Design the arm that trails a scrubber's squeegee beam behind its upright swing axis. All distances run back from that axis. At the front the arm is welded to a round hub of 60 mm diameter. At 390 mm the collar of a level roll pin, 30 mm across and 4 mm thick, butts against the arm's end; the pin's 24.8 mm spigot, 40 mm long, is welded inside. The beam's flat plate passes over the last 65 mm of the arm, 15.7 mm above the roll axis, and must meet it after about 2° of roll. Two spring posts with 6 mm pilots stand on top at 160 mm, 15 mm either side of the middle. A gusset and a hose ring are welded on top. A foot on the raised beam loads it with up to 225 N at 550 mm, or twists the arm with about 80 N m. It works in spray; 200 are built yearly.

Bending and twist together call for a closed section. I take standard 50 × 30 × 2.5 mm box in S235, sawn to length and powder coated after welding.

Its inside height of 25 mm is nominally enough for the 24.8 mm spigot. But such box may be 0.5 mm low outside and 0.25 mm over in each wall, which leaves 24 mm, and a seam bead stands inside, so the end is bored to 25.1 mm, which leaves the spigot 0.3 mm of play for welding. At the hub's face the foot load gives 225 N × 520 mm = 117 N m, or 33 MPa. The twist gives a shear of about 12 MPa.

The flat top also serves as the roll stop. It lies 0.7 mm under the beam's plate, and with 4 mm corner radii the two meet after 1.9°.

The front end is bored to 60 mm, which leaves a saddle that fits round the hub and sets the arm square for welding. Two 6.2 mm holes through the top wall locate the spring posts. Gusset and hose ring stand on the plain top face and need no features here.

The box is sawn 4 mm short at the rear, and a 50 × 30 × 4 mm end plate in S235 is welded on all round. Without it, the round collar would leave both sides of the 45 × 25 mm mouth open to spray, and the pin would bear only on the middle of the wide walls. The roll stop acts 21 mm from the roll axis, so the 80 N m twist lifts the pin with 80 / 0.021 = 3.8 kN. Even shared by both walls over the spigot's 40 mm, that would bend them to about 270 MPa, past the 235 MPa of S235. The plate takes the force on edge to the narrow walls. Even if one side took it all, over the 11 mm from bore to wall, it would bend to 3800 × 11 / (4 × 30² / 6) = 70 MPa. The seam on that side, 1.5 mm deep and 22 mm long, would see 3800 / 33 = 115 MPa of shear, under the 136 MPa at which S235 yields in shear. The plate has the box's 4 mm corner radii, as square corners would meet the beam's plate after only 1.6°. Its edges are bevelled 1.5 mm on both faces, so that weld is left in the seams once they are dressed. Plate and box are then bored together to 25.1 mm, 41 mm deep, 15 mm below the top face. The collar is welded to the plate all round, and the beads are dressed flush on top and round the upper corners, where the beam's plate passes.

The part in FreeCAD (millimetres):

```python
"""Squeegee arm: x forward, y left, z up, origin on the floor under the scrubber's rear axle. The swing axis stands at x = 230."""

import FreeCAD as App
import Part
from FreeCAD import Vector

SWING_X = 230
SWING_HUB_D = 60
SPINE, SPINE_R, SPINE_X = (50, 30, 2.5), 4, (-160, SWING_X - 18)
END_PLATE, ROLL_BORE = (4, 1.5), (25.1, 41)  # thickness and bevel of the rear end's plate; diameter and depth of the bore for the roll pin's spigot
ROLL_GAP = 0.7
SPRING_POSTS = ((SWING_X - 8, 58), (70, 15))
POST_GROOVE = (6, 20, 5)
BEAM_Z = 78
UP = Vector(0, 0, 1)
AFT = Vector(-1, 0, 0)
SIDES = (-1, 1)  # right, left


def bores(points, direction, d, depth):
    """The solids that drilling takes away, down from each place."""
    return [Part.makeCylinder(d / 2, depth, p - direction * depth, direction) for p in points]


def rounded_bar(x, length, w, h, r):
    """A bar along x, centred on the spine, with its four long edges rounded."""
    bar = Part.makeBox(length, w, h, Vector(x, -w / 2, SPINE_Z + (SPINE[1] - h) / 2))
    long_edges = [e for e in bar.Edges if abs(e.CenterOfMass.x - (x + length / 2)) < 0.001]
    return bar.makeFillet(r, long_edges)


SPINE_TOP = BEAM_Z - ROLL_GAP
SPINE_Z = SPINE_TOP - SPINE[1]
POSTS = [Vector(SPRING_POSTS[1][0], s * SPRING_POSTS[1][1], SPINE_TOP) for s in SIDES]  # three pairs of spring posts; only the middle pair stands on this arm


def make_squeegee_arm():
    """Box and end plate, drawn in one piece with the seam between them filled; the plate's rear bevel waits for the roll pin's seam."""
    w, h, wall = SPINE
    plate, bevel = END_PLATE
    length = SPINE_X[1] - SPINE_X[0]
    arm = rounded_bar(SPINE_X[0], length, w, h, SPINE_R)
    rear_edges = [e for e in arm.Edges if e.CenterOfMass.x < SPINE_X[0] + 0.001]
    arm = arm.makeChamfer(bevel, rear_edges)
    arm = arm.cut(rounded_bar(SPINE_X[0] + plate, length, w - 2 * wall, h - 2 * wall, SPINE_R - wall))  # the box's inside, out through its front
    arm = arm.cut(bores([Vector(SWING_X, 0, SPINE_TOP)], UP, SWING_HUB_D, h) + bores(POSTS, UP, POST_GROOVE[0] + 0.2, wall + 1))
    arm = arm.cut(bores([Vector(SPINE_X[0], 0, SPINE_Z + h / 2)], AFT, *ROLL_BORE))
    return arm.removeSplitter()


result = make_squeegee_arm()
Part.show(result)
```
